Please design the visible outer body of a pool robot: 20,000 a year, in sun and chlorine. Datum: robot's middle at pool-floor level; x across, y along travel, z up, in mm.

- Chassis: four 4.2 screws from the sides at y ±122, z 96; bosses end at x ±199. Its end walls, at y ±152 to ±155, have slots from the top, 8.7 wide there, for the buttons' 8 mm stems.
- Rollers: 100 diameter, axes y ±160, z 50, reaching x ±159.
- Two lids: together 362 x 360, corners 33, ends bowed by 6, 3 thick, top on a 600 radius peaking at z 236. Catch bars, 10 wide, descend at x ±32, y ±173.
- Baskets lift out within x ±144, y ±145.
- Centre strip: 362.6 x 92; 3.5 end screws at z 224.
- Push buttons: 42 x 38, z 180, both ends, travel 4 inward; their wings stop at y ±168.
- Handle pivots: y 0, z 194, in bushes with 24 flanges at x ±194.
- Side covers: 9.2 bosses at y -52 and 93, z 112, pass through the shell to the chassis's bosses, which end at x ±198.
- Cable collar: 29 diameter, right side, y 0, z 113.

The shell is seen and stands in the sun, so I mould it in ASA with a polished cavity. A 3 mm wall suits a piece this large. One spot needs more: the flat recess for each pivot bush's flange, at x ±193.2, would alone leave only 0.5 mm of the leaning wall at its lower edge. So the recess has a pad behind it, 28 mm wide, from z 179 up and in to x ±191, which leaves at least 2.2 mm and still clears the chassis.

The sides lean inward toward the top, which gives draft. The rim follows the lids' 600 mm arc, 1 mm lower, and a recess leaves 0.5 mm or a little more round the lids. Inside it, a 324 x 300 mm opening lets the baskets out.

Each end is cut away over its roller, 322 mm wide and up to z 138. That clears the 100 mm brush and leaves material below the button's window.

Ribs beside each window guide the button, and their ends at y 168 stop its wings. Behind each button a tongue hangs into the chassis's slot and fills it above the stem. Pads inside meet the chassis's bosses and the centre strip's ends, so the screws don't pull the walls in.

Slides form the side holes and the button windows. The cable's slot is open at the bottom.

The model, in FreeCAD:

```python
"""Shell."""

import math
import FreeCAD as App
import Part
from FreeCAD import Vector

DRAFT, LEAN = 1.0, 0.6  # usual draft; least draft, on deep walls and in bores
WALL = 3.0
CLEAR = {2.9: 3.2, 3: 3.4, 3.5: 3.9, 4: 4.5, 4.2: 4.6}
PIVOT_Z = 194
BUTTON_Z = 180
HEIGHT, CROWN_R = 236, 600  # lids and rim follow one arc from front to rear
SHELL_ROWS = [(85, 203, 188, 0.5), (140, 200.5, 187, 1.2), (190, 194.5, 185.5, 4.5), (240, 185, 183, 10)]  # z, half width, half length, bow of the ends
SKIRT_Z, SHELL_CORNER, RIM_DROP, RIM_ROUND = SHELL_ROWS[0][0], 38, 1, 3.5
MOUTH_X, MOUTH_Z, MOUTH_R, SKIRT_R = 161, 138, 18, 8  # the opening over each roller
BAY_X, BAY_Y = 162, 150  # the opening under the lids
SHELL_SCREW_Y, SHELL_SCREW_Z, SHELL_PAD_X, SHELL_SEAT_X = 122, 96, 199, 201.5
PIVOT_SEAT_X, STRIP_SCREW_Z, STRIP_SEAT_X = 193.2, 224, 184.5
PIVOT_PAD_X, PIVOT_PAD_Z = 191, 179  # the pad behind a pivot bush's recess: its inner face and its lower end
CABLE_Z = 113
LID_X, LID_Y, LID_R, LID_BOW, LID_T, LID_GAP = 181, 180, 33, 6, 3, 0.5
STAPLE_X = 32
STAPLE_Y = 173
STAPLE_W = 10
BUTTON_W = 42
BUTTON_H = 38
BUTTON_R = 11
WING_Y = 168
WING_TOP = 194
STEM_D = 8
STRIP_X = 181.3
STRIP_Y = 46
COVER_UPPER = [(-52, 112), (93, 112)]
END_Y = 155.5
ANCHOR_COLLAR_D = 29
SIDES = (-1, 1)
CROWN_Z = HEIGHT - CROWN_R


def slope(angle):
    return math.tan(math.radians(angle))


def level(z):
    """A sketch plane (x, y) at that height."""
    return App.Placement(Vector(0, 0, z), App.Rotation())


def across(x):
    """A sketch plane (y, z) that faces +X."""
    return App.Placement(Vector(x, 0, 0), App.Rotation(Vector(1, 1, 1), 120))


def facing(y):
    """A sketch plane (x, z) that faces -Y."""
    return App.Placement(Vector(0, y, 0), App.Rotation(Vector(1, 0, 0), 90))


def bends(corners):
    """Each corner's point, the directions into it and out of it, and its radius."""
    points = [Vector(c[0], c[1], 0) for c in corners]
    for i, c in enumerate(corners):
        p, after = points[i], points[(i + 1) % len(points)]
        yield p, (p - points[i - 1]).normalize(), (after - p).normalize(), c[2] if len(c) > 2 else 0


def rounds(corners, z=0):
    """Start, middle, end, centre and signed angle of the arc at each corner."""
    arcs = []
    for p, d, e, r in bends(corners):
        p = p + Vector(0, 0, z)
        half = d.getAngle(e) / 2
        inward = (e - d).normalize()
        centre = p + inward * (r / math.cos(half))
        reach = r * math.tan(half)
        angle = math.copysign(math.degrees(2 * half), d.cross(e).z)
        arcs.append((p - d * reach, centre - inward * r, p + e * reach, centre, angle))
    return arcs


def inset(corners, by):
    """The corners of the outline moved inwards; its inner corners become round."""
    moved = []
    for p, d, e, r in bends(corners):
        turn = d.cross(e).z
        q = p + (e - d) * (by / turn)
        if turn < 0:
            r += by
        elif r:
            r -= by
        moved.append((q.x, q.y, r))
    return moved


def outline(corners, z=0):
    """A face through (u, v) or (u, v, corner radius), counterclockwise."""
    arcs = rounds(corners, z)
    edges = []
    for a, b in zip(arcs, arcs[1:] + arcs[:1]):
        if not a[0].isEqual(a[2], 1e-6):
            edges.append(Part.Arc(a[0], a[1], a[2]).toShape())
        edges.append(Part.LineSegment(a[2], b[0]).toShape())
    return Part.Face(Part.Wire(edges))


def mirrored(*half):
    """The corners of a polygon of which the half at positive u is given."""
    return [*half, *[(-c[0], *c[1:]) for c in half[::-1]]]


def oblong(u0, u1, v0, v1, r=0):
    return [(u0, v0, r), (u1, v0, r), (u1, v1, r), (u0, v1, r)]


def bowed(half_u, half_v, r, bow, z=0):
    """An oblong wire with round corners whose ends bulge by bow."""
    end_r = (half_u ** 2 + bow ** 2) / (2 * bow)
    end_v = half_v - end_r
    u = half_u - r
    v = end_v + math.sqrt((end_r - r) ** 2 - u ** 2)  # (u, v) is the centre of a corner
    a = math.atan2(v - end_v, u)
    mid_u, mid_v = u + r * math.cos(a / 2), v + r * math.sin(a / 2)
    tip_u, tip_v = u + r * math.cos(a), v + r * math.sin(a)
    edges = []
    for s in SIDES:
        side0, side1 = Vector(s * half_u, -s * v, z), Vector(s * half_u, s * v, z)
        tip0, tip1 = Vector(s * tip_u, s * tip_v, z), Vector(-s * tip_u, s * tip_v, z)
        edges += [
            Part.LineSegment(side0, side1).toShape(),
            Part.Arc(side1, Vector(s * mid_u, s * mid_v, z), tip0).toShape(),
            Part.Arc(tip0, Vector(0, s * half_v, z), tip1).toShape(),
            Part.Arc(tip1, Vector(-s * mid_u, s * mid_v, z), Vector(-s * half_u, s * v, z)).toShape(),
        ]
    return Part.Wire(edges)


def prism(plane, face, length):
    """The face extruded from the plane; a negative length goes against the plane's normal."""
    solid = face.extrude(Vector(0, 0, length))
    solid.Placement = plane
    return solid


def drafted(z, corners, depth, draft):
    """The outline extruded downwards from that height, narrowing by the draft."""
    lower = inset(corners, depth * slope(draft))
    faces = [outline(corners, z), outline(lower, z - depth)]
    high, low = rounds(corners, z), rounds(lower, z - depth)
    for i in range(len(high)):
        start, _, end, centre, angle = high[i]
        before = high[i - 1][2]
        faces.append(Part.Face(Part.makePolygon([before, start, low[i][0], low[i - 1][2], before])))
        if not start.isEqual(end, 1e-6):
            faces.append(Part.makeLine(start, low[i][0]).revolve(centre, Vector(0, 0, 1), angle))
    return Part.makeSolid(Part.makeShell(faces))


def post(at, way, d, length):
    """A round boss or hole, d across."""
    return Part.makeCylinder(d / 2, length, Vector(*at), way)


def both_sides(*solids):
    return [*solids, *(s.mirror(Vector(0, 0, 0), Vector(1, 0, 0)) for s in solids)]


def both_ends(*solids):
    return [*solids, *(s.mirror(Vector(0, 0, 0), Vector(0, 1, 0)) for s in solids)]


def under_crown(drop):
    """All that lies more than drop below the lids' top face."""
    r, y = CROWN_R - drop, 260
    z = CROWN_Z + math.sqrt(r * r - y * y)
    x = -260
    arch = Part.Arc(Vector(x, y, z), Vector(x, 0, HEIGHT - drop), Vector(x, -y, z)).toShape()
    rest = Part.makePolygon([Vector(x, -y, z), Vector(x, -y, -60), Vector(x, y, -60), Vector(x, y, z)])
    return Part.Face(Part.Wire([arch, *rest.Edges])).extrude(Vector(520, 0, 0))


def shell_body(inset):
    rows = [bowed(x - inset, y - inset, SHELL_CORNER - inset, bulge, z) for z, x, y, bulge in SHELL_ROWS]
    return Part.makeLoft(rows, True, False, False, 8)


def shell_mouth():
    """Both openings over the rollers."""
    foot = MOUTH_X + (MOUTH_Z - SKIRT_Z) * slope(DRAFT)
    opening = mirrored((foot + 20, SKIRT_Z - 5), (foot + 20, SKIRT_Z), (foot, SKIRT_Z, SKIRT_R), (MOUTH_X, MOUTH_Z, MOUTH_R))
    return [prism(facing(s * 175), outline(opening), -s * 20) for s in SIDES]


def shell_side_holes(side):
    """What the mould's slide on that side forms."""
    out = Vector(side, 0, 0)
    back = Vector(-side, 0, 0)
    holes = [post((side * 210, y, z), back, 10.5, 18) for y, z in COVER_UPPER]
    for y in (-SHELL_SCREW_Y, SHELL_SCREW_Y):
        holes += [post((side * SHELL_SEAT_X, y, SHELL_SCREW_Z), out, 10, 9), post((side * 210, y, SHELL_SCREW_Z), back, CLEAR[4.2], 12)]
    holes += [post((side * PIVOT_SEAT_X, 0, PIVOT_Z), out, 24.6, 17), post((side * 210, 0, PIVOT_Z), back, 18.1, 21)]
    holes += [post((side * STRIP_SEAT_X, 0, STRIP_SCREW_Z), out, 7.4, 25), post((side * 210, 0, STRIP_SCREW_Z), back, CLEAR[3.5], 29)]
    if side > 0:
        half = ANCHOR_COLLAR_D / 2 + 1
        holes.append(prism(across(192), outline(oblong(-half, half, SKIRT_Z - 20, CABLE_Z + half, half - 0.5)), 18))
    return holes


def button_outline(more=0):
    return oblong(-BUTTON_W / 2 - more, BUTTON_W / 2 + more, BUTTON_Z - BUTTON_H / 2 - more, BUTTON_Z + BUTTON_H / 2 + more, BUTTON_R + more)


def shell_window():
    """Both openings for the buttons."""
    return [prism(facing(s * 181), outline(button_outline(0.3)), -s * 14) for s in SIDES]


def shell_top_holes():
    """The filter bay, the notch for the centre strip and the slots for the lids' staples."""
    more = 0.06
    x, y, r = BAY_X + more, BAY_Y + more, 8 + more
    notch_x, notch_y = LID_X + LID_GAP + more, STRIP_Y + 1 + more
    bay = mirrored((x, -y, r), (x, -notch_y), (notch_x, -notch_y), (notch_x, notch_y), (x, notch_y), (x, y, r))
    slot = oblong(STAPLE_X - STAPLE_W / 2 - 1, STAPLE_X + STAPLE_W / 2 + 1, -STAPLE_Y - 6, -STAPLE_Y + 3.5, 1)
    # the bay has its nominal size 1 above the lids' top
    return [drafted(HEIGHT, inset(bay, slope(LEAN)), 26, LEAN), *both_ends(*both_sides(drafted(212, slot, 11, DRAFT)))]


def shell_recess():
    lids = Part.Face(bowed(LID_X + LID_GAP + 0.3, LID_Y + LID_GAP, LID_R + LID_GAP, LID_BOW))
    return prism(level(HEIGHT + 1), lids, -40).cut(under_crown(LID_T))


def make_shell():
    shell = shell_body(0).common(under_crown(RIM_DROP)).Solids[0]
    crown = max((f for f in shell.Faces if isinstance(f.Surface, Part.Cylinder)), key=lambda f: f.CenterOfMass.z)
    shell = shell.makeFillet(RIM_ROUND, crown.Edges)
    shell = shell.cut(shell_body(WALL).common(under_crown(LID_T + WALL)))
    # Inside: seats for the four screws, pads for the centre strip and behind the pivot bushes' recesses, guides and stops for the buttons, tongues that fill the chassis's slots above the buttons' stems
    pads = [drafted(SHELL_SCREW_Z + 22, oblong(SHELL_PAD_X - 0.18, SHELL_PAD_X + 8, y - 7, y + 7), 30, LEAN) for y in (-SHELL_SCREW_Y, SHELL_SCREW_Y)]
    pads.append(drafted(HEIGHT, oblong(STRIP_X - 1, STRIP_X + 8, -6.5, 6.5), HEIGHT - STRIP_SCREW_Z + 6, DRAFT))
    pads.append(drafted(PIVOT_Z + 8, oblong(PIVOT_PAD_X - 0.22, PIVOT_PAD_X + 8, -14.2, 14.2), PIVOT_Z + 8 - PIVOT_PAD_Z, LEAN))  # its top ends within the leaning wall
    guide = drafted(212, oblong(BUTTON_W / 2 + 0.1, BUTTON_W / 2 + 2.7, -190, -WING_Y + (212 - WING_TOP) * slope(LEAN)), 212 - BUTTON_Z + 14, LEAN)
    tongue = drafted(216, oblong(-STEM_D / 2, STEM_D / 2, -END_Y + 0.8, -END_Y + 3.4), 216 - (BUTTON_Z + STEM_D / 2 + 0.3), LEAN)
    inside = shell_body(WALL / 2).common(under_crown(LID_T + WALL / 2))
    for s in both_sides(*pads) + both_ends(tongue, *both_sides(guide)):
        shell = shell.fuse(s.common(inside))
    shell = shell.removeSplitter()
    holes = [shell_recess(), *shell_top_holes(), *shell_mouth(), *shell_window()]
    for hole in holes + shell_side_holes(-1) + shell_side_holes(1):
        shell = shell.cut(hole)
    return shell.removeSplitter()


result = make_shell()
Part.show(result)
```
